- Pivot pin for the levelling rods of a palletizing robot. One eye holds it fast and another swings on it.
- Positions run along the pin from the back face of the fixed eye.
- Fixed eye: bore 40 mm, from 0 to 55, with a 60 mm spot face at the back.
- A loose ring, 40.1 mm bore, fills 55 to 67.
- Two tapered roller bearings of 40 mm bore, with a shim between them, fill 67 to 107.5. Their inner rings must be clamped and must not creep.
- A self-locking M40 × 1.5 bearing nut, 11 mm high, seats at 107.5.
- Load: 30 kN across the pin, midway between the bearings; slow rocking motion.
- Greased and sealed at the bearings; damp hall outside.
- 900 a year.

The pin is a cantilever. The load acts 32 mm outside the fixed eye, so it bends with 30 kN × 32.25 mm = 0.97 kN·m. On a 40 mm shank that is about 154 MPa, which quenched and tempered 42CrMo4 carries easily. I turn it from bar, with shank and thread cut in one chucking so that the nut seats square, then blacken it.

The shank measures 40.04 mm, a press fit in the eye and in the bearings' inner rings. A head 56 mm across and 8 mm thick bears on the spot face. The nut therefore clamps eye, ring and bearings into one stack. The shank's leading edge, at 103.5, would shave the eye's bore as the pin is pressed in if it were square, for it is 0.04 mm larger than the bore. So that edge has a lead-in chamfer 1 mm long at 15 degrees to the axis, which starts at 39.5 mm across and enters the bore freely.

The thread starts at 107, half a millimetre before the nut's seat, so the nut tightens on the bearing and not on the thread's end. A 3.5 mm groove in front of it gives the threading tool its run-out. The pin ends at 119, just past the nut.

The model, in build123d:

```python
"""Rod pin."""

import math
from collections import namedtuple
from build123d import *

PIN_GRIP = 55
PIN_D = 40
Bearings = namedtuple("Bearings", "bore d width gap start")
EYE_BEARINGS = Bearings(PIN_D, 68, 19, 2.5, 9)  # 32008 X, load centres 32 apart
SHORT_GAP = 3
PRESS = 0.04


def outline(corners, inset=0.0):
    """A closed wire through corners (x, y, radius), anticlockwise, set in by inset."""
    points, arcs = [Vector(c[0], c[1]) for c in corners], []
    for k, corner in enumerate(corners):
        a, b = (points[k] - points[k - 1]).normalized(), (points[(k + 1) % len(points)] - points[k]).normalized()
        turn = math.atan2(a.cross(b).Z, a.dot(b))
        inward = Vector(-a.Y - b.Y, a.X + b.X).normalized()
        tip = points[k] + inward * (inset / math.cos(turn / 2))
        radius = max(corner[2] - inset * math.copysign(1, turn), 0.5) if len(corner) > 2 else 0
        reach = radius * math.tan(abs(turn) / 2)
        arcs.append((tip - a * reach, tip + inward * math.copysign(radius / math.cos(turn / 2) - radius, turn), tip + b * reach))
    edges = []
    for k, arc in enumerate(arcs):
        if len(corners[k]) > 2:
            edges.append(Edge.make_three_point_arc(*arc))
        edges.append(Edge.make_line(arc[2], arcs[(k + 1) % len(arcs)][0]))
    return Wire(edges)


def turned(profile, at=Plane.XY, mode=Mode.ADD):
    """A revolve of corners (radius, z, fillet) about the plane's normal."""
    revolve(at * (Plane.XZ * Face(outline(profile))), Axis(at.origin, at.z_dir), mode=mode)


def stack_end(b):
    """From the swinging eye's face beside the fixed eye to the nut's seat."""
    return b.start + 2 * b.width + b.gap


def machine(features):
    add([solid for feature in features for solid in feature.solids()], mode=Mode.SUBTRACT)


Thread = namedtuple("Thread", "male d pitch start end")


def rod_pin_thread(gap):
    nut = PIN_GRIP + gap + stack_end(EYE_BEARINGS)
    return Thread(True, PIN_D, 1.5, nut + 11.5, nut - 0.5)


def rod_pin_section(gap):
    r, seat, (_, _, _, end, relief) = PIN_D / 2, (PIN_D + PRESS) / 2, rod_pin_thread(gap)
    # The seat ends in a lead-in of 15 degrees, so that it doesn't shave the eye's bore
    return [(0, -8), (27, -8), (28, -7), (28, 0), (seat, 0), (seat, relief - 4.5), (r - 0.25, relief - 3.5), (r - 1.3, relief - 3.5), (r - 1.3, relief), (r, relief), (r, end - 1.2), (r - 1.2, end), (0, end)]


section = rod_pin_section(SHORT_GAP)
cuts = ()

with BuildPart() as piece:
    turned(section)
    if cuts:
        machine(cuts)

result = piece.part
```
